Where a capacitor can passes from the sealed compartment of a motor drive into its wet air duct, the gap round it must keep out water and dust, and insulate the live case from the earthed partition. The can is 76.9 mm across and is pushed in from the compartment; the hole is 83 mm across in 1.5 mm sheet, with the next holes 88 mm away to the side and 92 mm away upward. A clamp, whose underside lies 2 mm in front of the sheet, carries the can with 0.25 mm of play a side; each drive has six such passages, which makes 12,000 a year.

Sealing a can that can shift by 0.25 mm takes a soft lip with squeeze to spare. In the hole the rubber is 3.8 mm thick, and the can presses it to 3.05 mm, a fifth. Shifted fully, the can still leaves 0.5 mm of squeeze on the loose side. The bore opens to 78.5 mm at the front, so the can finds its way in.

A groove takes the sheet. Behind it an 85.4 mm barb snaps through the 83 mm hole, and in front a 2 mm flange fills the space under the clamp, which traps it. The flange's 87.4 mm is nearly all that the 88 mm pitch allows.

On the wet side a skirt follows the can for 12 mm. Water on its surface would have to bridge more than that between sheet and case. A second lip at its end keeps water from creeping in along the can.

EPDM stands the damp and is soft enough to strip off the mould's core, despite the lips.

The part in OpenSCAD (millimetres):

```openscad
// Capacitor grommet.

$fn = 240;

SHEET = 1.5;
FOAM_SET = 2;
CAN = 76.9;
CAN_HOLE = 83;
// the grommet round each can
CAN_SEAL_FLANGE = 87.4;
CAN_SEAL_BARB = 1.2;
CAN_SEAL_SKIRT = 12;
CAN_SEAL_GRIP = 0.75;

// Lines the partition's hole, in which the can squeezes it by a fifth; its groove takes the sheet, from Z = 0
// Its skirt insulates the can from the sheet on the wet side, and ends in a second sealing lip
can = CAN / 2;
hole = CAN_HOLE / 2;
flange = CAN_SEAL_FLANGE / 2;
top = SHEET + FOAM_SET;
tip = -CAN_SEAL_SKIRT;
lip = can - CAN_SEAL_GRIP;
barb = hole + CAN_SEAL_BARB;

module grommet() {
    rotate_extrude()
        polygon([
            [can + 0.8, top], [lip, SHEET], [lip, 0], [can, -1.5],
            [can, tip + 3], [lip, tip + 1], [lip, tip], [can + 1.5, tip],
            [hole - 0.7, -4], [barb, -0.8], [barb, 0], [hole, 0],
            [hole, SHEET], [flange, SHEET], [flange, top]
        ]);
}

grommet();
```
